The forearm of a lifting arm is a 60 mm steel tube that lies across a round flange on the elbow's spindle. Two identical supports hold it down, one on each side of the spindle.

- Flange: 130 mm diameter. Its top is the datum; the tube's axis lies 19 mm above it, in a slot.
- The supports are centred 48 mm from the spindle's axis, along the tube.
- M10 screws with 16 mm heads sit on a 105 mm circle, 60° either side of the tube's line, and need a key from above.
- The load bends the tube with up to 760 N m about the flange, and tries to lift it out at one support.
- All joints are welded, and no weld should hang over the flange's edge.
- 240 supports a year.

Over 96 mm between the supports, 760 N m becomes 7.9 kN of lift on one of them. A strap over the tube takes this in plain tension.

The part is a 12 mm arch, laser-cut from S235. Its 60.4 mm hole fits round the tube, and its outer radius is 42 mm, which leaves 11.8 mm of material. The two sides together give 283 mm², so the stress is 28 MPa. The hole closes in below the tube's middle, to a 48 mm opening, so the arch holds the tube even before welding. It is threaded on from the tube's end.

The feet are 72 mm across. At the arch's outer face, 54 mm from the spindle, the flange is just 72.4 mm wide, so they end at its edge. That leaves only 0.2 mm at the outer corners, and a 5 mm fillet along the outer face would hang over. So each foot has a 5 mm x 45° bevel along the bottom of its outer face, ground after cutting and filled flush by the weld; the fillet on the foot's end stops 4 mm short of the outer corner. One arch is turned round, so that the bevels of both face away from the spindle. The inner face stands 42 mm out, clear of the screw heads, which end at about 34 mm.

CAD program (FreeCAD, mm):

```python
"""Forearm arch.

The tube's axis is the origin, and y points up; the feet stand on the flange's top, at y = -19.
FLANGE_T and FOREARM_Z are heights above the flange's underside.
"""

import math
import FreeCAD as App
import Part
from FreeCAD import Vector

WELD_PLAY = 0.4
FLANGE_T = 15
FOREARM_D = 60
FOREARM_Z = 34
ARCH_R = 42
ARCH_T = 12
ARCH_FOOT = 72
ARCH_OPEN = 48
ARCH_BEVEL = 5


def sin(degrees):
    return math.sin(math.radians(degrees))


def cos(degrees):
    return math.cos(math.radians(degrees))


def polar(r, degrees):
    return Vector(r * cos(degrees), r * sin(degrees), 0)


foot = FLANGE_T - FOREARM_Z
left, right = polar(ARCH_R, 188), polar(ARCH_R, -8)

# the tube's seat runs into the opening's sides just above the feet
seat_r = (FOREARM_D + WELD_PLAY) / 2
seat_y = -math.sqrt(seat_r**2 - (ARCH_OPEN / 2) ** 2)
seat_left, seat_right = Vector(-ARCH_OPEN / 2, seat_y, 0), Vector(ARCH_OPEN / 2, seat_y, 0)

profile = Part.Wire([
    Part.makePolygon([seat_right, Vector(ARCH_OPEN / 2, foot, 0), Vector(ARCH_FOOT / 2, foot, 0), right]),
    Part.Arc(right, Vector(0, ARCH_R, 0), left).toShape(),
    Part.makePolygon([left, Vector(-ARCH_FOOT / 2, foot, 0), Vector(-ARCH_OPEN / 2, foot, 0), seat_left]),
    Part.Arc(seat_left, Vector(0, seat_r, 0), seat_right).toShape(),
])
arch = Part.Face(profile).extrude(Vector(0, 0, ARCH_T))

# weld bevel under the outer face, which lies at z = ARCH_T
bevel = Part.Face(Part.makePolygon([
    Vector(-ARCH_FOOT, foot, ARCH_T - ARCH_BEVEL),
    Vector(-ARCH_FOOT, foot + ARCH_BEVEL, ARCH_T),
    Vector(-ARCH_FOOT, foot, ARCH_T),
    Vector(-ARCH_FOOT, foot, ARCH_T - ARCH_BEVEL),
])).extrude(Vector(2 * ARCH_FOOT, 0, 0))

result = arch.cut(bevel)
Part.show(result)
```
